Design the seat for a servo in a robot arm's joint. The joint's axis is y; the origin lies midway between the legs of a fork that swings round your part, with inner faces at y = ±26 mm and its web 51 mm from the axis.

The servo's case is 40 x 20 mm, centred at x = 10.5 mm, with its lid at y = 19.9 mm. Its ears, with holes on 49 x 10 mm, rest against you at y = −6.6 mm. It is laid in from above. On the axis, a bearing with 3 mm bore must be screwed from outside against a seat at y = 24.7 mm.

Underneath you bolt either to a disc with M3 holes at x = −14 and 35 mm, y = 1.5 and 10.5 mm, or to four M3 holes on a 14 mm circle round x = 21 mm, turned 45°. Screw heads, 2.4 mm high, lie under the servo. Torque: 1.35 N m. Quantity: 12,000 a year.

At 12,000 a year a progressive die pays, so this is one stamping in 1.9 mm aluminium 5052-H32 with three upturned flanges, anodised. Inner bend radii are 1.9 mm.

Height follows from the stack under the axis: 10 mm of servo, 2.6 mm for the screw heads and 1.9 mm of floor put the underside at 14.5 mm.

Two tabs, 8.5 mm wide, take the ears and clear the case by 0.5 mm. The torque reaches them as a couple of 1.35/0.049 = 28 N. Round reliefs of 1.8 mm separate their bends from the floor.

The back wall's outer face is at y = 23.2 mm. A clinch nut 1.5 mm high, pressed in from outside, makes the bearing's seat at 24.7 mm and needs no spanner behind the wall. The servo's lid stays 1.4 mm clear.

The floor carries both hole patterns, so one part fits every seat. Its farthest corner is 42 mm from the axis, 9 mm inside the fork's web.

The model, in build123d:

```python
"""Servo bracket. The servo's axis is Y; its ears lie on the two tabs, and the back wall carries the idler."""

import math
from build123d import *

M3_HOLE = 3.2
M4_HOLE = 4.4
T = 1.9  # 2 mm sheet is stocked as 1.9
BEND_R = T  # the least radius that 5052 bears
CORNER_R = BEND_R + T
HORN_CIRCLE, PILOT_HOLE = 14, 7.5  # the standard horn pattern: four M3 round a centre hole
SERVO_OFFSET = 10.5
EAR_Z = 26.5
EAR_PITCH = (49, 10)
SPLINE_TOP = 44.5
HORN_WEB = 1.4
HORN_FACE = SPLINE_TOP + HORN_WEB
U_INSIDE = 52
IDLER_FLANGE_T = 0.9
CLINCH_H = 1.5
CLINCH_HOLE = 4.2
AXIS_H, BRACKET_TOP, BRACKET_L, BRACKET_DEPTH = 14.5, 12, 58, 37  # the servo's axis stands AXIS_H over the underside
IDLER_FLOAT = 0.4  # the fork goes over horn and nut with this play; the screw then draws the idler along its seat onto the nut
IDLER_Y = U_INSIDE / 2 - IDLER_FLANGE_T - IDLER_FLOAT
WALL_Y, WALL_L = IDLER_Y - CLINCH_H, 42
SERVO_Y = HORN_FACE - U_INSIDE / 2  # the servo's lid
TAB_Y, TAB_W, TAB_RELIEF = SERVO_Y - EAR_Z, 8.5, 1.8
LEDGE_Y, LEDGE_HOLES_Y = 16.5, (1.5, 10.5)
TONGUE_CORNER, LEDGE_CORNER, FLANGE_CORNER = 4, 2, 3
PATTERN_X = 2 * SERVO_OFFSET  # the second horn pattern of a servo bracket


def ring_of(radius, start=0, count=4, step=90, centre=(0, 0)):
    """Points at even steps on a circle."""
    turns = [math.radians(start + k * step) for k in range(count)]
    return [(centre[0] + radius * math.cos(a), centre[1] + radius * math.sin(a)) for a in turns]


def horn_holes(centre=(0, 0), start=0):
    return ring_of(HORN_CIRCLE / 2, start, centre=centre)


EAR_HOLES = [(SERVO_OFFSET + i * EAR_PITCH[0] / 2, k * EAR_PITCH[1] / 2) for i in (-1, 1) for k in (-1, 1)]
LEDGE_HOLES = [(SERVO_OFFSET + i * EAR_PITCH[0] / 2, y) for i in (-1, 1) for y in LEDGE_HOLES_Y]

floor, tongue = -AXIS_H, BRACKET_L - 2 * (TAB_W + TAB_RELIEF)
tab_x = [SERVO_OFFSET + s * (BRACKET_L - TAB_W) / 2 for s in (-1, 1)]
root_y, front_y = TAB_Y + CORNER_R, WALL_Y - BRACKET_DEPTH
with BuildPart() as bracket:
    with BuildSketch(Plane.XY.offset(floor)) as base:
        with Locations((SERVO_OFFSET, root_y)):
            Rectangle(BRACKET_L, LEDGE_Y - root_y, align=(Align.CENTER, Align.MIN))
            Rectangle(WALL_L, WALL_Y - CORNER_R - root_y, align=(Align.CENTER, Align.MIN))
            Rectangle(tongue, root_y - front_y, align=(Align.CENTER, Align.MAX))
        fillet(base.vertices().group_by(Axis.Y)[0], TONGUE_CORNER)
        fillet(base.vertices().filter_by(lambda v: abs(v.Y - LEDGE_Y) < 0.01), LEDGE_CORNER)
        with Locations(*[(SERVO_OFFSET + s * (tongue + TAB_RELIEF) / 2, root_y) for s in (-1, 1)]):
            Circle(TAB_RELIEF / 2, mode=Mode.SUBTRACT)
    extrude(amount=T)
    for x, width, y, way in [(SERVO_OFFSET, WALL_L, WALL_Y, -1)] + [(x, TAB_W, TAB_Y, 1) for x in tab_x]:
        with BuildSketch(Plane.YZ.offset(x)):
            with Locations((y + way * CORNER_R, floor + CORNER_R)):
                Circle(CORNER_R)
                Circle(BEND_R, mode=Mode.SUBTRACT)
                Rectangle(CORNER_R, CORNER_R, align=(Align.MAX if way > 0 else Align.MIN, Align.MAX), mode=Mode.INTERSECT)
            with Locations((y + way * T / 2, floor + CORNER_R)):
                Rectangle(T, BRACKET_TOP - floor - CORNER_R, align=(Align.CENTER, Align.MIN))
        extrude(amount=width / 2, both=True)
    fillet(bracket.edges().filter_by(Axis.Y).group_by(Axis.Z)[-1], FLANGE_CORNER)
    with BuildSketch(Plane.XZ.offset(-WALL_Y)):
        Circle(CLINCH_HOLE / 2)
        with Locations(*horn_holes(), (PATTERN_X, 0), *horn_holes((PATTERN_X, 0))):
            Circle(M3_HOLE / 2)
    extrude(amount=T, mode=Mode.SUBTRACT)
    with BuildSketch(Plane.XZ.offset(-TAB_Y - T)):
        with Locations(*EAR_HOLES):
            Circle(M4_HOLE / 2)
    extrude(amount=T, mode=Mode.SUBTRACT)
    with BuildSketch(Plane.XY.offset(floor)):
        with Locations((0, 0), (SERVO_OFFSET, 0), (PATTERN_X, 0)):
            Circle(PILOT_HOLE / 2)
        with Locations(*horn_holes((0, 0), 45), *horn_holes((PATTERN_X, 0), 45), *LEDGE_HOLES):
            Circle(M3_HOLE / 2)
    extrude(amount=T, mode=Mode.SUBTRACT)

result = bracket.part
```
